- The fixed point that a compass needle turns on. The needle with its hub weighs about 2 g.
- Datum: the top of the case's brass floor, 2 mm thick, with a reamed 2 mm hole through it.
- Bearing: a sapphire with a 90° pit, 0.1 mm radius at its bottom, which must hang 15.2 mm above the floor.
- The hub's 2.5 mm bore surrounds the pivot from 11.1 mm up, and the needle must be free to rock.
- A lifter's eye, 3.8 mm wide and 0.3 mm off centre, lies 10.2 to 10.7 mm up. It is already in place when this part goes in from above.
- A turning frame comes within 1.6 mm of the axis, 1.1 to 1.9 mm above the floor.
- Must resist wear for years, and be replaceable at a bench. 1,500 a year.

Wear at a tiny contact calls for hardened steel: 420 stainless, turned, hardened, then ground and lapped at the tip. It is magnetic, but being round and on the needle's axis it pulls the needle to no side, as long as it holds no magnetism of its own. Hardened steel can keep some, so each pivot must be demagnetised after lapping.

The tip is a ball of 0.05 mm radius, half the pit's, so it touches only the bottom. Behind it a 3 mm long cone widens to a 1.5 mm stem, which leaves 0.5 mm all round in the hub's bore.

Lower down the shank is 3 mm thick, which still passes the turning frame by 0.1 mm and the off-centre eye by 0.1 mm. It ends 9 mm up, below the eye, in a shoulder 0.75 mm wide. A hollow punch pushes there, so the tip is never touched. The foot, 2.02 mm in a 2 mm hole, is a press fit with a short lead-in. It ends flush with the floor's underside, where a punch can drive it out again.

CAD program (FreeCAD, mm):

```python
"""Pivot."""

import math

import FreeCAD as App
import Part
from FreeCAD import Vector

BASE_Z = 3
FLOOR_Z = 5
NEEDLE_Z = 17.5
NEEDLE_T = 0.5
HUB_H = 2.9
JEWEL_T = 1.5
JEWEL_PIT = 0.8
JEWEL_Z = NEEDLE_Z + NEEDLE_T + HUB_H - JEWEL_T
PIVOT_D, PIVOT_FOOT_D, PIVOT_LEAD, PIVOT_SHANK = 3, 2, 0.4, 9  # a hollow punch presses its shank down on the floor
PIVOT_STEM_D, PIVOT_CONE, PIVOT_TIP_R = 1.5, 3, 0.05  # its ball tip touches only the bottom of the jewel's pit
PIVOT_L = JEWEL_Z + JEWEL_PIT - FLOOR_Z
TIGHT = 0.02

foot_r = (PIVOT_FOOT_D + TIGHT) / 2
foot_z = BASE_Z - FLOOR_Z
tip_z = PIVOT_L - PIVOT_TIP_R
tip_mid = PIVOT_TIP_R * math.sqrt(0.5)

top = Vector(0, 0, PIVOT_L)
tip_edge = Vector(PIVOT_TIP_R, 0, tip_z)
outline = Part.makePolygon([
    top,
    Vector(0, 0, foot_z),
    Vector(foot_r - PIVOT_LEAD / 2, 0, foot_z),
    Vector(foot_r, 0, foot_z + PIVOT_LEAD),
    Vector(foot_r, 0, 0),
    Vector(PIVOT_D / 2, 0, 0),
    Vector(PIVOT_D / 2, 0, PIVOT_SHANK),
    Vector(PIVOT_STEM_D / 2, 0, PIVOT_SHANK),
    Vector(PIVOT_STEM_D / 2, 0, PIVOT_L - PIVOT_CONE),
    tip_edge,
])
tip = Part.Arc(tip_edge, Vector(tip_mid, 0, tip_z + tip_mid), top).toShape()
profile = Part.Face(Part.Wire(outline.Edges + [tip]))
pivot = profile.revolve(Vector(0, 0, 0), Vector(0, 0, 1), 360)

result = pivot
Part.show(result)
```
